The dust bin of a robot vacuum works under up to 2,700 Pa of suction, and its hinged lid must seal. The bin's rim is 108 x 117 mm outside with walls of 1.8 mm, and the closed lid stops 2 mm above it. From the rim's centre, a filter stands upright along one side, its top level with the rim, from x -46 to -34.5 and y -17 to 54. A partition closes the clean space behind it and runs from the side wall to x -30.7 at y -22 to -20. Air may leak neither in from outside nor from the dusty side past the filter. Owners open the lid every few days, and 100,000 bins are built a year.

There are two leaks to stop, at the rim and over the filter, and both edges lie at one height. One flat sheet of foam therefore does both jobs, with no joint between two seals.

It is 3 mm thick and bonded under the lid. The 2 mm gap squeezes it by a third, enough to follow an uneven moulded rim without a hard push on the latches.

The outline is 108 x 116.6 mm with corners of 4 mm. A window of 79 x 106.6 mm leaves a frame 5 mm wide on three sides, so the 1.8 mm wall still meets foam if the sheet is stuck on a millimetre askew. On the filter's side the frame is 24 mm wide, out to x -30. It covers filter, clean space and partition together, and presses the filter down as the lid shuts.

A steel-rule die cuts it in one stroke, and flat foam needs no mould.

The part in FreeCAD (millimetres):

```python
"""Lid gasket. It seals on the bin's rim, on the wall of the clean chamber and on the filter's top."""

import FreeCAD as App
import Part
from FreeCAD import Vector

BIN_HALF = 54
BIN_Y0 = 23
BIN_Y1 = 140
LID_GASKET_T = 3
FILTER_X = -46
FILTER_T = 10


def block(x0, x1, y0, y1, z0, z1, r):
    """A pad or pocket with these sides at z0."""
    box = Part.makeBox(x1 - x0, y1 - y0, z1 - z0, Vector(x0, y0, z0))
    corners = [e for e in box.Edges if abs(e.Vertexes[0].Z - e.Vertexes[1].Z) > 0.01]
    return box.makeFillet(r, corners)


def pad(w, d, z0, z1, r):
    """A centred pad or pocket."""
    return block(-w / 2, w / 2, -d / 2, d / 2, z0, z1, r)


length = BIN_Y1 - BIN_Y0 - 0.4
part = pad(2 * BIN_HALF, length, 0, LID_GASKET_T, 4)
part = part.cut(block(FILTER_X + FILTER_T + 6, BIN_HALF - 5, 5 - length / 2, length / 2 - 5, 0, LID_GASKET_T, 3))

result = part
Part.show(result)
```
